A crawler's wheel has a two-piece rim, and this is the half on the outside, which must come off to change the tyre. Taking the joint face between the halves as zero, the hub's pilot, 31.94 mm in diameter, stands 7 mm out of it, and six M5 screws on a radius of 28 hold both halves to the hub. The tyre is made for a seat of 100; its bead measures 97 unstretched, its side face lies at 18.5, and the tyre bulges past 22 further out. The wheel passes 21 N m and may carry the crawler's whole 200 N, in sewage and grit. Yearly need: 600.

The part is round apart from its screw holes, so it is turned from 6061 bar, drilled, and anodised against sewage.

The tyre seat is 100 in diameter. Its inner edge has a 1.5 mm chamfer that starts at 97, so the rim enters the unstretched bead and then widens it. The flange, 109 across, begins at 17.5. The bead's side lies at 18.5, so tightening the screws pinches it by 1 mm. The flange ends at 21, inside the bulge of the tyre, which meets a wall first.

A web 4 mm thick carries the bore of 32 on the hub's pilot and six holes of 5.5. At 21 N m each screw position passes 21/0.028/6 = 125 N, which clamping friction can carry. The web lies at the joint face, so the rim is an open dish, 86 across and 17 deep, with the screw heads sheltered inside and reached straight from the front.

CAD program (FreeCAD, mm):

```python
"""Outer rim."""

import math
import FreeCAD as App
import Part
from FreeCAD import Vector

Z = Vector(0, 0, 1)


def polar(radius, angle):
    return radius * math.cos(math.radians(angle)), radius * math.sin(math.radians(angle))


CLEARANCE = {2: 2.4, 2.5: 2.9, 3: 3.4, 4: 4.5, 5: 5.5, 8: 9}
LEAD_IN = 0.5
RIM_SEAT_R, RIM_RING_R, RIM_DISH_R, RIM_HALF, RIM_FLANGE = 50, 54.5, 43, 30, 3.5
RIM_SPLIT, RIM_WEB = 9, 4
RIM_SCREWS = [polar(28, 30 + 60 * k) for k in range(6)]
HUB_D = 32


def turned(profile):
    """Revolves (radius, z) corners about Z."""
    points = [Vector(r, 0, z) for r, z in profile]
    face = Part.Face(Part.makePolygon([*points, points[0]]))
    return face.revolve(Vector(0, 0, 0), Z, 360)


def screw_holes(points, d, depth):
    """Clearance holes."""
    return [Part.makeCylinder(CLEARANCE[d] / 2, depth, Vector(*p), Z) for p in points]


def rim_profile(depth):
    """Half a split rim: its web lies on z = 0, its ring so far above."""
    bore = HUB_D / 2
    outside = [(RIM_SEAT_R - 1.5, 0), (RIM_SEAT_R, 1.5), (RIM_SEAT_R, depth - RIM_FLANGE), (RIM_RING_R - 0.5, depth - RIM_FLANGE), (RIM_RING_R, depth - RIM_FLANGE + 0.5)]
    ring = [(RIM_RING_R, depth - 1), (RIM_RING_R - 1, depth), (RIM_DISH_R + 1, depth), (RIM_DISH_R, depth - 1)]
    return [*outside, *ring, (RIM_DISH_R, RIM_WEB + 2), (RIM_DISH_R - 2, RIM_WEB), (bore + LEAD_IN, RIM_WEB), (bore, RIM_WEB - LEAD_IN), (bore, 0)]


depth = RIM_HALF - RIM_SPLIT

part = turned(rim_profile(depth))
part = part.cut(screw_holes([(*p, 0) for p in RIM_SCREWS], 5, RIM_WEB))

result = part
Part.show(result)
```
